This removable cover shields a quadcopter's electronics from sun and dust; positions run from the rotors' centre, x left, y aft, z up from the frame's top plate, in mm. Below it stand a 32 x 46 flight controller 20 high at (0, -50), a receiver 12 high at (-42, -124) and a 46 mm compass puck 36 high at (0, -178), on a plate 234 wide; a grommet for a 6 mm hole in a 1.5 panel sits at (0, 40) with the panel's top at z = 21.5, and rubber pads 14.3 high at (±86, -186) are to be squeezed by 1.1. The front arms, 30 mm tubes with axes at z = -16.5, leave (±27, -194.5) pointing 8.5° forward and can hold the nose down, a 1 mm aerial leaves at the right near y = -136, the front propellers, 305 across, turn about (±245, -227) over the cover's edges with their tips' undersides at z = 21, and the cover comes off by hand; 1,000 a year.

One shell, about 345 mm long and 244 mm wide, covers the plate and rises over the compass puck. It is moulded in ASA, which keeps its strength in sunlight, with a 1.5 mm wall to stay light, and then painted. At 1,000 a year a mould pays better than laying up each shell by hand.

The nose needs no fasteners: it wraps down round the front arms, and the lower ends of its side openings hook under the tubes. The two squeezed pads push the shell up, which draws the hooks tight. At the tail, a level panel is sunk into the sloping skin, so that the grommet sits square. To remove the shell, the front propellers are turned fore and aft, since their tips reach over its edges; then the tail is tipped up and the nose drawn forward.

The curled nose can't leave a plain two-part mould, so slides form it. A shallow notch in each side edge gives the aerial its way out.

The part in build123d (millimetres):

```python
"""Canopy. x and y run as in the brief, but z is counted from the ground: the top plate's upper face lies at z = 203.5."""

import functools
import math
from build123d import *

CANOPY_WALL, CANOPY_BASE, RIM_Z = 1.5, 190, 205
CANOPY_RIBS = [
    (87, 0, [(0, 11), (4, 11), (7, 11), (9, 11), (11, 11), (13, 11), (15, 11), (17, 10), (19, 10), (21, 9), (22, 8), (23, 6)]),
    (82, 0, [(0, 19), (6, 19), (11, 19), (14, 19), (17, 18), (22, 18), (26, 17), (29, 16), (32, 15), (35, 13), (37, 10), (38, 6)]),
    (69, 0, [(0, 28), (8, 28), (16, 27), (21, 27), (26, 26), (34, 24), (40, 23), (45, 21), (50, 19), (54, 16), (56, 11), (57, 6)]),
    (48, 0, [(0, 35), (10, 35), (19, 33), (26, 32), (33, 30), (43, 27), (50, 25), (56, 23), (62, 21), (67, 18), (70, 12), (71, 6)]),
    (20, 0, [(0, 41), (11, 41), (21, 39), (28, 37), (36, 35), (47, 31), (54, 28), (60, 25), (67, 22), (73, 19), (75, 12), (76, 6)]),
    (-10, 0, [(0, 47), (12, 47), (22, 45), (29, 42), (37, 39), (48, 34), (54, 30), (60, 27), (66, 23), (71, 19), (72, 12), (73, 6)]),
    (-29, 0, [(0, 50), (12, 50), (22, 48), (29, 45), (37, 42), (48, 37), (55, 32), (61, 28), (67, 24), (72, 20), (73, 12), (74, 6)]),
    (-46, 0, [(0, 53), (12, 53), (23, 51), (29, 48), (38, 45), (51, 38), (60, 31), (70, 26), (84, 22), (94, 20), (97, 12), (98, 6)]),
    (-62, 0, [(0, 55), (12, 55), (23, 53), (29, 50), (38, 47), (53, 40), (63, 31), (76, 26), (102, 22), (120, 20), (124, 12), (125, 6)]),
    (-75, 0, [(0, 57), (10, 57), (19, 55), (26, 53), (37, 50), (54, 41), (64, 31), (76, 26), (102, 22), (120, 20), (124, 12), (125, 6)]),
    (-96, 0, [(0, 60), (8, 60), (16, 58), (21, 55), (36, 52), (54, 43), (64, 31), (74, 26), (93, 23), (106, 21), (109, 12), (110, 6)]),
    (-116, 0, [(0, 64), (11, 64), (21, 60), (26, 54), (37, 53), (55, 44), (64, 30), (72, 26), (86, 25), (97, 23), (99, 13), (100, 6)]),
    (-142, 0, [(0, 65), (12, 65), (24, 60), (29, 53), (38, 52), (55, 44), (64, 28), (70, 26), (84, 27), (92, 25), (94, 15), (95, 6)]),
    (-168, 0, [(0, 63), (12, 63), (24, 58), (29, 51), (38, 50), (55, 42), (64, 26), (70, 25), (85, 28), (93, 27), (97, 17), (98, 6)]),
    (-190, 0, [(0, 60), (12, 60), (24, 55), (29, 48), (38, 47), (55, 40), (64, 26), (70, 25), (85, 29), (93, 28), (98, 18), (99, 6)]),
    (-190, 25, [(0, 62), (12, 62), (24, 57), (29, 50), (38, 49), (55, 42), (64, 29), (70, 28), (85, 32), (93, 31), (98, 20), (99, 6)]),
    (-190, 50, [(0, 69), (12, 69), (24, 63), (29, 56), (38, 55), (55, 48), (64, 37), (70, 37), (85, 42), (93, 41), (98, 27), (99, 6)]),
    (-190, 75, [(0, 74), (12, 74), (24, 68), (29, 60), (38, 59), (55, 52), (64, 43), (70, 43), (85, 55), (93, 53), (98, 32), (99, 6)]),
    (-190, 100, [(0, 71), (12, 71), (24, 65), (29, 58), (38, 57), (55, 51), (64, 43), (70, 43), (85, 54), (93, 52), (98, 31), (99, 6)]),
    (-190, 125, [(0, 60), (12, 60), (24, 56), (29, 51), (38, 50), (55, 46), (64, 40), (70, 40), (85, 46), (93, 44), (98, 27), (99, 6)]),
    (-190, 150, [(0, 48), (12, 48), (24, 46), (29, 43), (38, 43), (55, 40), (64, 37), (70, 37), (85, 39), (93, 37), (98, 23), (99, 6)]),
    (-190, 170, [(0, 42), (12, 42), (24, 41), (29, 39), (38, 39), (55, 37), (64, 35), (70, 35), (85, 36), (93, 34), (98, 21), (99, 6)]),
]
CANOPY_NOTCH = [(-112, RIM_Z), (-146, 209), (-151, RIM_Z)]  # y, z
CANOPY_ARCH = [(-181, 208), (-208, 209), (-222, 201), (-224.5, 188), (-215.5, 176.1), (-208, 168)]  # y, z; its lower end bears under the arm and keeps the nose down
CANOPY_POST_Y = 40
GROMMET_Z = 225
GROMMET_HOLE_D = 6
GROMMET_PANEL = 1.5
GROMMET_D = 9


def faired(points):
    """Twice as many points, on the fair curve that these control."""
    out = [points[0]]
    for a, b, c in zip(points, points[1:], points[2:]):
        out += [(a + b) / 2, (a + b * 6 + c) / 8]
    return [*out, (points[-2] + points[-1]) / 2, points[-1]]


@functools.cache
def canopy_body(inset=0.0):
    """The canopy's skin as one solid, lofted through its ribs; with inset, the room inside it."""
    ribs = []
    for y, lean, half in CANOPY_RIBS:
        up = Vector(0, -math.sin(math.radians(lean)), math.cos(math.radians(lean)))
        ribs.append(faired([Vector(x, y, CANOPY_BASE) + up * h for x, h in [*((-x, h) for x, h in half[:0:-1]), *half]]))
    net, wires = list(zip(*(faired(list(line)) for line in zip(*ribs)))), []
    for i, rib in enumerate(net):
        square = (rib[len(rib) // 2] - rib[0]).cross(rib[-1] - rib[0]) * -1
        points = []
        for k, point in enumerate(rib):
            across = rib[min(k + 1, len(rib) - 1)] - rib[max(k - 1, 0)]
            along = net[i + 1][k] - net[i - 1][k] if 0 < i < len(net) - 1 else square
            points.append(point + across.cross(along).normalized() * inset)
        wires.append(Wire([Edge.make_spline(points, parameters=list(range(len(points)))), Edge.make_line(points[-1], points[0])]))
    return Solid.make_loft(wires)


@functools.cache
def canopy_opening():
    """All that lies under the canopy's edge, seen from the side."""
    chin = Vector(*CANOPY_ARCH[-1])
    with BuildPart() as opening:
        with BuildSketch(Plane.YZ):
            with BuildLine():
                Polyline(chin, chin + (-120, -150), (200, chin.Y - 150), (200, RIM_Z), *CANOPY_NOTCH)
                Spline(CANOPY_NOTCH[-1], *CANOPY_ARCH)
            make_face()
        extrude(amount=200, both=True)
    return opening.part


def turned(*profile):
    """A closed (radius, z) profile revolved about z."""
    with BuildPart(mode=Mode.PRIVATE) as body:
        with BuildSketch(Plane.XZ):
            Polygon(*profile, align=None)
        revolve(axis=Axis.Z)
    return body.part


def grommet_pad():
    """A level panel sunk in the sloping shell for the grommet: what is added, and what is cut above, below and through it."""
    at, hole, panel, r = Pos(0, CANOPY_POST_Y, GROMMET_Z), GROMMET_HOLE_D / 2, GROMMET_PANEL, GROMMET_D / 2 + 0.3
    pad = turned((0, -panel - 1.2), (r + 1.3, -panel - 1.2), (r + 3.3, 4), (0, 4))
    cut = turned((0, 5), (r + 1.5, 5), (r, 0), (hole, 0), (hole, -panel), (r, -panel), (r + 1, -panel - 3), (0, -panel - 3))
    return (at * pad) & canopy_body(CANOPY_WALL / 2), at * cut


pad, cut = grommet_pad()
with BuildPart() as canopy:
    add(canopy_body() - canopy_opening() - canopy_body(CANOPY_WALL))
    add(pad)
    add(cut, mode=Mode.SUBTRACT)

result = canopy.part
```
